- Yearly need: 800,000, four to a toy puppy that a child pushes over tables and floors.
- It turns freely on a fixed ABS axle, 4.0 mm across at one end and 4.2 mm at the other. Datum: the middle of the axle.
- Two faces, 6.4 mm to either side of the datum, keep it in place.
- The paw's sole lies 3 mm below the axle and its rim 10.5 mm in front of and behind it. The roller must still carry the paw when the leg swings 22°.
- Inside, the paw narrows from 9.2 mm radius at the sole to 5 mm at 7.2 mm above the axle.
- Each roller carries up to about 0.3 N, plus the child's hand. Dust and hair get in; nobody will oil it.
- Assemblers should not have to look which way round it goes.

The swung paw sets the size. At 22° its rim hangs 3 cos 22° + 10.5 sin 22° = 6.7 mm below the axle. A radius of 7.3 mm would leave 0.6 mm of air, but the axle, 4.1 mm across at its middle, sinks (4.45 - 4.1) / 2 = 0.2 mm in its loose bore. That leaves 0.4 mm, and the roller still carries the paw.

The form is a ball cut off at the sides, so no edge catches when the toy is pushed askew, and it fits the narrowing paw. PP runs on ABS without oil. The 4.45 mm bore stays loose even at the thick end of the axle, and the 12.4 mm hub has 0.2 mm of play at each face.

A solid ball would sink as it cools. A groove in each side leaves a thin hub, a tread and a 3.2 mm web between them.

The mould parts on the equator, where the two core pins meet. Bore and grooves widen toward both sides, so the roller is the same either way round.

The model, in OpenSCAD:

```openscad
// Roller. The same either way round: its bore and grooves widen from the middle toward both sides.

$fn = 96;

roller_r = 7.3;
roller_width = 12.4;
axle_draft = 0.5;
roller_bore = 4.45;
roller_tread = 11.2;
roller_groove = [3.1, 4.2];  // a groove in each side cores it out
roller_web = 3.2;

hub = roller_groove[0];
tread = roller_groove[1];
bore = roller_bore / 2;
side = roller_width / 2;
web = roller_web / 2;
slope = tan(axle_draft + 0.1);

module half_profile() {
    polygon([
        [bore, 0],
        [roller_r + 1, 0],
        [roller_r + 1, roller_tread / 2],
        [tread, roller_tread / 2],
        [tread - slope * (side - web), web],
        [hub + slope * (side - web), web],
        [hub, side],
        [bore + slope * side, side]
    ]);
}

module roller() {
    rotate_extrude()
        intersection() {
            circle(roller_r);
            union() {
                half_profile();
                mirror([0, 1, 0]) half_profile();
            }
        }
}

roller();
```
